Over the inlet of a turbomolecular pump lies a perforated sheet that stops debris. It is only 0.4 mm thick and would sag into the blades, so it needs a frame beneath it.

The frame rests on a ledge in the inlet flange, 6.5 mm below the flange's top face. The ledge is open to 202 mm, its recess is 220 mm across, and it has four M3 threads on a 211 mm circle. The sheet is 219 mm across and lies on the frame. Button heads 1.65 mm high go on top, and nothing may stand above the flange's face.

The blades turn 8 mm below the ledge, between radius 42 and 100 mm. Block as little of that area as you can. A hand may lean on the middle with 100 N while the screen is cleaned.

It works in high vacuum and is baked at 120 °C. Yearly need: 400.

The frame must hold up a thin sheet and hide little of the blades. I laser-cut it in one piece from 4 mm stainless 304, which bears the bake and needs no coating. With the sheet and the screw heads the height is 4 + 0.4 + 1.65 = 6.05 mm, inside the 6.5 mm recess.

Four bars, 4 mm wide, cross in the middle and make eight spokes. Over the blades they cover 8 × 4 × 58 = 1,860 mm², about 7% of the 259 cm² there.

Taken as simply supported bars over 202 mm, they give 4 × 48 × 193,000 × 21.3 / 202³ = 96 N/mm. A 100 N push lowers the middle by about 1 mm of the 8 available. Each bar then bends with 25 × 202 / 4 / 10.7 = 118 MPa and springs back.

The rim is 219 mm outside and 8.5 mm wide, which takes the 3.4 mm screw holes. They lie at the ends of four spokes. Corners between spokes and rim have 2 mm radii.

The part in CadQuery (millimetres):

```python
"""Screen frame."""

import cadquery as cq

CLEAR = {3: 3.4, 4: 4.5, 5: 5.5, 6: 6.6, 8: 9, 12: 14}
INLET_R = 101
SCREEN_R = 109.5
SCREEN_SCREWS = (105.5, 4, 0)
FRAME_T, SPOKES, SPOKE_W = 4, 8, 4

spokes = (
    cq.Workplane("XY")
    .polarArray(0, 0, 360 / SPOKES, SPOKES // 2, fill=False)
    .box(INLET_R + SCREEN_R, SPOKE_W, FRAME_T, centered=(True, True, False))
)

screw_r, screw_count, screw_start = SCREEN_SCREWS

result = (
    cq.Workplane("XY")
    .circle(SCREEN_R)
    .circle(INLET_R)
    .extrude(FRAME_T)
    .union(spokes)
    # corners of the windows between the spokes
    .edges("|Z")
    .edges(cq.selectors.BoxSelector((-INLET_R, -INLET_R, 0), (INLET_R, INLET_R, FRAME_T)))
    .fillet(2)
    .faces(">Z")
    .workplane(origin=(0, 0, 0))
    .polarArray(screw_r, screw_start, 360, screw_count)
    .hole(CLEAR[3])
)
```
